A machine's dog strikes this roller and swings a switch lever; it should roll along the dog rather than scrape. It turns on a fixed 8 mm stainless pin, with 11.6 mm between the lever's face and the pin's 13 mm head. The lever's tip curves round it with a wall 25 mm from the pin's axis. The dogs need at least 40 mm of roller diameter.

Normal force is a few newtons, and 150 N if a dog overruns. Expect dirt, rain, −25 to +70 °C and 10 million strokes, with no greasing after assembly. It swings with the lever, so every gram counts. 20,000 a year.

PA6 runs on steel with little grease and is light, so the roller is moulded in one piece without a bush. At 150 N the pin sees 150 / (8 × 11) = 1.7 MPa.

The diameter is 47 mm, which leaves 1.5 mm to the lever's wall. The width is 11 mm, for 0.6 mm of end play. The bore tapers from 8.35 mm at the ends to about 8.23 mm in the middle.

Solid plastic would be heavy and would sink, so a web 2.2 mm thick joins a 2.2 mm rim to the hub, with six ribs and a stiffening ring on each side. The mould parts at mid-width. Both halves draft away from there, which leaves the rim very slightly crowned, with rounded edges.

CAD program (CadQuery, mm):

```python
"""Roller."""

import cadquery as cq

ROLLER_D, ROLLER_W, ROLLER_RIM, ROLLER_RING_D, ROLLER_RIBS = 47, 11, 2.2, 22, 6
PIN_D = 8

r, w = ROLLER_D / 2, ROLLER_W / 2

roller = cq.Workplane("XY").circle(r).extrude(w, taper=0.6).edges(">Z").fillet(0.6)

pockets = (
    cq.Sketch()
    .circle(r - ROLLER_RIM)
    .circle(ROLLER_RING_D / 2, mode="s")
    .circle(ROLLER_RING_D / 2 - 1.5)
    .circle(PIN_D / 2 + 2.3, mode="s")
    .parray(r / 2, 0, 360, ROLLER_RIBS)
    .rect(r, 1.3, mode="s")
    .reset()
    .vertices()
    .fillet(0.6)
    .reset()
)
pocket_cores = (
    cq.Workplane("XY", origin=(0, 0, w))
    .placeSketch(pockets)
    .extrude(ROLLER_RIM / 2 - w, taper=1)
    .faces("<Z")
    .edges()
    .fillet(0.4)
)
bore = (
    cq.Workplane("XY", origin=(0, 0, w))
    .circle((PIN_D + 0.35) / 2)
    .extrude(-w, taper=0.6)
)

result = roller.cut(pocket_cores).cut(bore).mirror("XY", union=True)
```
